Two arms carry a small rover's dozer blade, one on each side, and one pattern should serve for both. Measure from the pivot axis, along the arm's centreline.

At the pivot, the right arm sits on a servo horn with a 7.95 mm pilot, 2 mm long, and two tapped M4 holes, 8 mm to either side of the centreline. The left arm turns on a bronze bush of 7.94 mm, with 8.6 mm between its flange and the washer. At 128 mm, two M4 screws, again 8 mm to either side, hold the blade's end against the arm's inner face.

Pushing soil loads the driven arm with 1.16 N m at the pivot, in the plane of its swing; a knock that stalls the servo makes it 3.1 N m. The arms hang far ahead of the tracks, and the rover tips easily, so weight counts. Students also bolt M4 fittings to them, on a grid of 8 or 16 mm. Annual need: 20, for use in dry sand.

Light weight ahead of the tracks decides the section. The arm starts as 6061 bar of 8 × 24 mm, sawn to 144 mm, and a pocket of 107 × 21 mm, 6 mm deep, turns its middle into a channel with a 2 mm web and 1.5 mm edges. That takes it from about 66 to 35 g.

Strength allows this easily. Through three holes abreast the channel has a section modulus of about 287 mm³, so even the stall torque of 3.1 N m gives only 11 MPa.

Both ends stay solid over 18.5 mm, where the pivot and the blade's screws bear. An 8 mm reamed bore fits the horn's pilot on one side of the rover and the bush on the other, so one pattern does for both. The 8 mm thickness leaves the left arm 0.6 mm of end play.

Two rows of M4 clearance holes at 16 mm pitch, 16 mm apart, include the four that the horn and the blade need. The other fourteen lie in the pocket, only 2.5 mm from its side wall. An M4 nut needs 3.5 mm there and a button head 3.8 mm, so neither sits flat on the web, and these holes only save weight. Students' fittings therefore have five more 4.3 mm holes on the centreline, 32 to 96 mm from the pivot at 16 mm pitch, 10.5 mm from either side wall. The fittings go on the flat face, with their nuts in the pocket. Either arm can be mounted with that face outward, clear of the tracks.

The part in CadQuery (millimetres):

```python
"""Arm. The pivot is at the first pair of holes, toward -x."""

import cadquery as cq

GRID = 8
M4_HOLE = 4.3
BEAM_W, BEAM_T, BEAM_L = 24, 8, 144
BEAM_PITCH = 2 * GRID
BEAM_HOLES = 9
EDGE_BREAK = 0.3
ARM_BORE = 8
ARM_POCKET, ARM_POCKET_R = (107, 21, 6), 5.5  # the arms are channels, to keep weight off the nose
FITTING_HOLES = 5  # on the centreline, where a nut has room in the pocket
ARM_SPAN = (BEAM_HOLES - 1) * BEAM_PITCH


def beam(length, holes):
    """An 8 x 24 beam along x with two rows of holes."""
    return (
        cq.Workplane("XY")
        .box(length, BEAM_W, BEAM_T)
        .faces(">Z")
        .workplane(origin=(0, 0, 0))
        .rarray(BEAM_PITCH, BEAM_PITCH, holes, 2)
        .hole(M4_HOLE)
    )


def arm_pocket():
    return cq.Sketch().rect(*ARM_POCKET[:2]).vertices().fillet(ARM_POCKET_R)


body = (
    beam(BEAM_L, BEAM_HOLES)
    .faces(">Z")
    .workplane(origin=(0, 0, 0))
    .placeSketch(arm_pocket())
    .cutBlind(-ARM_POCKET[2])
    .faces(">Z")
    .workplane(origin=(0, 0, 0))
    .rarray(BEAM_PITCH, BEAM_PITCH, FITTING_HOLES, 1)
    .hole(M4_HOLE)
)
for side in ("<Z", ">Z"):
    body = (
        body.faces(side)
        .workplane(origin=(-ARM_SPAN / 2, 0, 0))
        .cskHole(ARM_BORE, ARM_BORE + 2 * EDGE_BREAK, 90)
    )

result = body
```
